- The part joins a robot's last reducer to interchangeable tools.
- Tool side: ISO 9409-1-40-4-M6. This means a 50 h8 spigot, a 25 H7 centring bore at least 6 mm deep and clear, four M6 on a 40 mm circle and a 6 H7 dowel hole on the same circle.
- Reducer side, heights from its output face: output 48 mm in diameter, standing 4 mm proud of the fixed case. Six M4 threads, 7 mm deep, on a 17 mm circle; a central 8 mm plug stands 3.5 mm high; a 4 mm dowel on a 36 mm circle, opposite the tool's dowel.
- Register and reducer dowel hole must lie within 0.02 mm of their places.
- Load: 12 kg centred 100 mm ahead of the tool face; 33 N m peak twist.
- A 3 mm gauge hole is needed in the rim.
- Welding shop, frequent tool changes. Annual need: 400.

Tools are changed often, so the M6 threads and locating faces are steel: C45, turned, drilled and nickel plated against rust.

The reducer screws sit on a circle of only 17 mm, which lets them hide inside the 25 mm centring bore. The bore is 10 mm deep. The 4 mm heads stand on its floor and leave the 6 mm the standard needs. Under them remain 4 mm of steel. The whole flange is then 14 mm thick in front of the output, and its M6 threads run right through.

Six M4 screws at 6 kN hold 6 × 6,000 × 0.15 × 0.0085 = 46 N m by friction, above the 33 N m peak. The 4 mm dowel sets the angle.

At the back, a 3 mm deep collar centres on the 48 mm output and clears the fixed case by 1 mm. An 8.5 mm hole clears the plug.

The model, in CadQuery:

```python
"""Tool flange. ISO 9409-1-40-4-M6."""

import cadquery as cq

ZERO_HOLE = 3  # two holes line up across each joint at its zero and take the pins of a gauge
CLEAR = {3: 3.4, 4: 4.5, 5: 5.5, 6: 6.6, 8: 9, 10: 11}
FLAT_OUTPUT = 48
FLAT_OUTPUT_PCD = 36
OUTPUT_6_PCD = 17
OUTPUT_6_PLUG = 8
PRESS = 0.02  # interference of the reducer's dowel in its hole
TOOL_SPIGOT, TOOL_SPIGOT_LENGTH, TOOL_PCD, TOOL_PILOT, TOOL_PILOT_DEPTH = 49.98, 7, 40, 25, 10  # ISO 9409-1-40-4-M6: 50 h8 outside, 25 H7 inside and 6 deep above the screw heads
TOOL_OD, TOOL_THICK, TOOL_COLLAR = 56, 14, 3


def reamed_hole(at, d, depth, pilot, run_out):
    """The tool for a reamed hole going up from at, with its drilled run-out beyond."""
    return (
        cq.Workplane("XY", origin=at)
        .circle(d / 2)
        .extrude(depth)
        .faces(">Z")
        .workplane()
        .circle(pilot / 2)
        .extrude(run_out)
    )


EDGE = 0.5  # chamfer on turned pieces
TOOL_FLOOR = TOOL_THICK - TOOL_PILOT_DEPTH
OUTPUT_6_DOWEL = (4, 10)
TOOL_BORE = OUTPUT_6_PLUG + 0.5


def tool_flange_profile():
    shoulder, c = TOOL_THICK - TOOL_SPIGOT_LENGTH, EDGE
    return [(TOOL_BORE / 2, 0), (FLAT_OUTPUT / 2, 0), (FLAT_OUTPUT / 2, c - TOOL_COLLAR), (FLAT_OUTPUT / 2 + c, -TOOL_COLLAR), (TOOL_OD / 2, -TOOL_COLLAR), (TOOL_OD / 2, shoulder - c), (TOOL_OD / 2 - c, shoulder),
            (TOOL_SPIGOT / 2, shoulder), (TOOL_SPIGOT / 2, TOOL_THICK - c), (TOOL_SPIGOT / 2 - c, TOOL_THICK),
            (TOOL_PILOT / 2 + c, TOOL_THICK), (TOOL_PILOT / 2, TOOL_THICK - c), (TOOL_PILOT / 2, TOOL_FLOOR), (TOOL_BORE / 2, TOOL_FLOOR)]


clock_hole = reamed_hole((0, -FLAT_OUTPUT_PCD / 2, 0), OUTPUT_6_DOWEL[0] - PRESS, OUTPUT_6_DOWEL[1] / 2 + 0.5, 3.8, 2)
dowel_hole = reamed_hole((0, TOOL_PCD / 2, -TOOL_THICK), 6, 6, 5.8, 2).mirror("XY")
zero_hole = (
    cq.Workplane("YZ", origin=(-TOOL_OD / 2, 0, (TOOL_THICK - TOOL_SPIGOT_LENGTH) / 2))
    .circle(ZERO_HOLE / 2)
    .extrude(ZERO_HOLE)
)

flange = (
    cq.Workplane("XZ")
    .polyline(tool_flange_profile())
    .close()
    .revolve(360, (0, 0), (0, 1))
    .copyWorkplane(cq.Workplane("XY", origin=(0, 0, TOOL_THICK)))
    .polarArray(OUTPUT_6_PCD / 2, 0, 360, 6)
    .hole(CLEAR[4])
    .copyWorkplane(cq.Workplane("XY", origin=(0, 0, TOOL_THICK)))
    .polarArray(TOOL_PCD / 2, 45, 360, 4)
    .hole(6)
    .cut(dowel_hole)
    .cut(clock_hole)
    .cut(zero_hole)
)

result = flange
```
